The low middle of a cargo robot's bed lies between its wheels. Measure from the floor's underside at the rear edge.
- It carries 500 kg, spread out, and is open at the rear for a tailgate.
- It rests on cross bars 30 mm wide, centred 135, 390, 818 and 1,246 mm forward, on a hull 780 mm wide.
- Side decks join the tops of its walls, 272 mm up, and overhang them by 300 mm. Over the last 258 mm they fall to the rear at 23 degrees. A bracket under each deck, 818 mm forward, reaches down to the cross bar.
- Length 1,300 mm, closed in front by a separate wall.
- Two hatches, 716 x 386 mm with 5 mm corners, lie in its floor, centred 604 and 1,032 mm forward. They need 3 mm of play.
- An 8 mm thick stiffening frame at the rear edge reaches 35 mm inward through each lower corner, up to 60 mm high.
- Wet, gritty loads; 600 a year.

Floor and both walls are one sheet of 3 mm S355, cut by laser and bent twice on the brake. Three separate plates would need two seams 1.3 m long, just where water and grit collect. The bends have a 6 mm inside radius, which is also easy to sweep out.

The outside width is 780 mm, so the walls stand above the hull's sides and carry the decks' weight straight down. The decks' overhang also bends the walls outward; the stiffening frame, the brackets at 818 mm and the front wall hold them against that. The walls' tops follow the decks: 272 mm high in front, falling to 162 mm at the rear.

The hatch openings are 722 x 392 mm. Each ends 3 mm short of the cross bars, so a strip of floor is left over every bar to weld to. The rear corners are notched 35.2 mm in, 60.2 mm up and 8 mm deep for the stiffening frame. All cuts are made in the flat sheet before bending.

The part in FreeCAD (millimetres):

```python
"""Trough. The origin is the middle of the floor's rear edge, on its underside; Y runs forward.

The walls' tops follow the side decks (WING), and the rear corners are notched for the stiffening frame (CHEEK).
HULL_TOP, LID_Z, TROUGH_Z and WING_Z are heights above the ground.
"""

import math
import FreeCAD as App
import Part
from FreeCAD import Vector


def tan(degrees):
    return math.tan(math.radians(degrees))


SIDES = (1, -1)  # right, left
ENDS = (-1, 1)  # rear, front
SLOT_PLAY = 0.2
HULL_Y = 818
HULL_W = 780
HULL_TOP = 507
LID_T = 3
LID_Z = HULL_TOP
BEARER_T = 12
BEARER_PITCH = 428
BODY_T = 3
BODY_L = 1300
BEND_R = 6
TROUGH_Z = LID_Z + LID_T + BEARER_T
HATCH_Y = [HULL_Y + end * BEARER_PITCH / 2 for end in ENDS]  # middles of the two hatches
HATCH_W = 716
HATCH_L = 386
HATCH_PLAY = 3
WING_Z, WING_KNEE, WING_SLOPE = 794, 258, 23  # underside, where it bends, and its fall to the rear
CHEEK_T = 8
CHEEK_TOE = 35
CHEEK_TOE_H = 60


def both_sides(half):
    """A whole outline from its right half, listed from the bottom up."""
    return [*half, *((-x, y) for x, y in reversed(half))]


def outline(points, radii):
    """A polygon; radii rounds the corners with those numbers."""
    corners = []
    for k, point in enumerate(points):
        if k not in radii:
            corners.append([point])
            continue
        radius = radii[k]
        back = (points[k - 1] - point).normalize()
        ahead = (points[(k + 1) % len(points)] - point).normalize()
        half = back.getAngle(ahead) / 2
        reach = radius / math.tan(half)
        middle = (back + ahead).normalize() * (radius / math.sin(half) - radius)
        corners.append([point + back * reach, point + middle, point + ahead * reach])
    edges = []
    for k, corner in enumerate(corners):
        edges.append(Part.LineSegment(corners[k - 1][-1], corner[0]).toShape())
        if len(corner) == 3:
            edges.append(Part.Arc(*corner).toShape())
    return Part.Face(Part.Wire(edges))


def channel(width, height, thickness, radius):
    """The section of a bent U that stands on its web."""
    inner = width / 2 - thickness
    points = both_sides([(width / 2, 0), (width / 2, height), (inner, height), (inner, thickness)])
    return outline([Vector(x, 0, z) for x, z in points],
                   {0: radius + thickness, 7: radius + thickness, 3: radius, 4: radius})


def hatch_openings():
    x = HATCH_W / 2 + HATCH_PLAY
    y = HATCH_L / 2 + HATCH_PLAY
    corners = [(-x, -y), (x, -y), (x, y), (-x, y)]
    return [outline([Vector(cx, middle + cy, 0) for cx, cy in corners], dict.fromkeys(range(4), 5 + HATCH_PLAY))
            for middle in HATCH_Y]


top = WING_Z - TROUGH_Z
part = channel(HULL_W, top, BODY_T, BEND_R).extrude(Vector(0, BODY_L, 0))

wing = [(0, top - WING_KNEE * tan(WING_SLOPE)), (WING_KNEE, top), (BODY_L, top), (BODY_L, top + 10), (0, top + 10)]
above = outline([Vector(-HULL_W, y, z) for y, z in wing], {1: BEND_R})
part = part.cut(above.extrude(Vector(2 * HULL_W, 0, 0)))

for opening in hatch_openings():
    part = part.cut(opening.extrude(Vector(0, 0, BODY_T)))

toe = CHEEK_TOE + SLOT_PLAY
for side in SIDES:
    part = part.cut(Part.makeBox(2 * toe, CHEEK_T, CHEEK_TOE_H + SLOT_PLAY, Vector(side * HULL_W / 2 - toe, 0, 0)))

result = part.removeSplitter()
Part.show(result)
```
